Behind the back wall of a kitchen machine sits a power inverter whose fan blows out to the rear, and a removable cover must close the service opening there, let that air out and keep out water running down the wall. The opening is 344 mm wide and 226 high; from its centre, M4 nuts in the wall lie at x ±60 and ±181 on y 122, and at x ±181 on y 10 and -102, and a foam gasket 18 mm wide surrounds the opening. The inverter's outlet, 83 cm2 of slots, lies directly behind at x ±100 and y -97 to -27, and 1,000 covers are needed a year.

Air must leave while water running down stays out, so the cover has louvres that open downward instead of plain slots. It is a flat 304 blank, 1.2 mm thick and 380 x 262 mm, which covers the gasket's full width. A turret punch makes the eight 4.5 mm screw holes and then forms the louvres with one small tool, so there are no loose hoods to weld.

There are 24 louvres in three columns of eight, each 100 mm long and 10 high. One opens about 7.8 cm2, so together they give 187 cm2, over twice the inverter's outlet. The field is set 20 mm below the centre, which places the outlet wholly behind it.

The bottom edge has no screws between the two at y -102. The gasket is pressed least there, on the side where water leaves.

The model, in FreeCAD:

```python
"""Bay cover. Its inner face is z = 0. The inverter's air leaves downward under hoods, which shed what runs down the back."""

import FreeCAD as App
import Part
from FreeCAD import Vector

SKIN = 1.2
PLATE = 3
CLEAR = {3: 3.4, 4: 4.5, 5: 5.5, 6: 6.6, 8: 9, 10: 11, 12: 13.5}
SERVICE_WINDOW = (344, 226)
SERVICE_LAP = 18
HOOD, HOODS, HOOD_PITCH, HOODS_DOWN = (100, 16, 10), (3, 8), (106, 20), 20             # louvres: length, width, height


def outline(points):
    return Part.Face(Part.makePolygon(points + points[:1]))


def holes(points, d):
    """Holes at the points of the plane z = 0, through a sheet that lies on it."""
    return [Part.makeCylinder(d / 2, 2 * PLATE, Vector(x, y, -PLATE)) for x, y in points]


SERVICE_COVER = [side + 2 * SERVICE_LAP for side in SERVICE_WINDOW]
SERVICE_X, SERVICE_Y = [(side + SERVICE_LAP) / 2 for side in SERVICE_WINDOW]
SERVICE_SCREWS = [(s * x, y) for s in (-1, 1) for x, y in ((SERVICE_X / 3, SERVICE_Y), (SERVICE_X, SERVICE_Y), (SERVICE_X, 10), (SERVICE_X, 20 - SERVICE_Y))]


def hood(top):
    """The room under a louvre whose root lies at z = top; it is open toward -y."""
    long, wide, high = HOOD
    side = [(-wide / 2, top - SKIN), (wide / 2, top - SKIN), (wide / 2, top), (-wide / 2, top + high)]
    front = [(-long / 2, top - SKIN), (long / 2, top - SKIN), (long / 2, top), (long / 2 - high, top + high), (high - long / 2, top + high), (-long / 2, top)]
    form = outline([Vector(-long / 2, y, z) for y, z in side]).extrude(Vector(long, 0, 0))
    return form.common(outline([Vector(x, -wide / 2, z) for x, z in front]).extrude(Vector(0, wide, 0)))


outside, inside = hood(SKIN), hood(0)
places = [
    Vector((i - (HOODS[0] - 1) / 2) * HOOD_PITCH[0], (j - (HOODS[1] - 1) / 2) * HOOD_PITCH[1] - HOODS_DOWN, 0)
    for i in range(HOODS[0])
    for j in range(HOODS[1])
]

width, height = SERVICE_COVER
cover = Part.makeBox(width, height, SKIN, Vector(-width / 2, -height / 2, 0))
cover = cover.fuse([outside.translated(p) for p in places]).removeSplitter()
cover = cover.cut([inside.translated(p) for p in places])
cover = cover.cut(holes(SERVICE_SCREWS, CLEAR[4])).removeSplitter()

result = cover
Part.show(result)
```
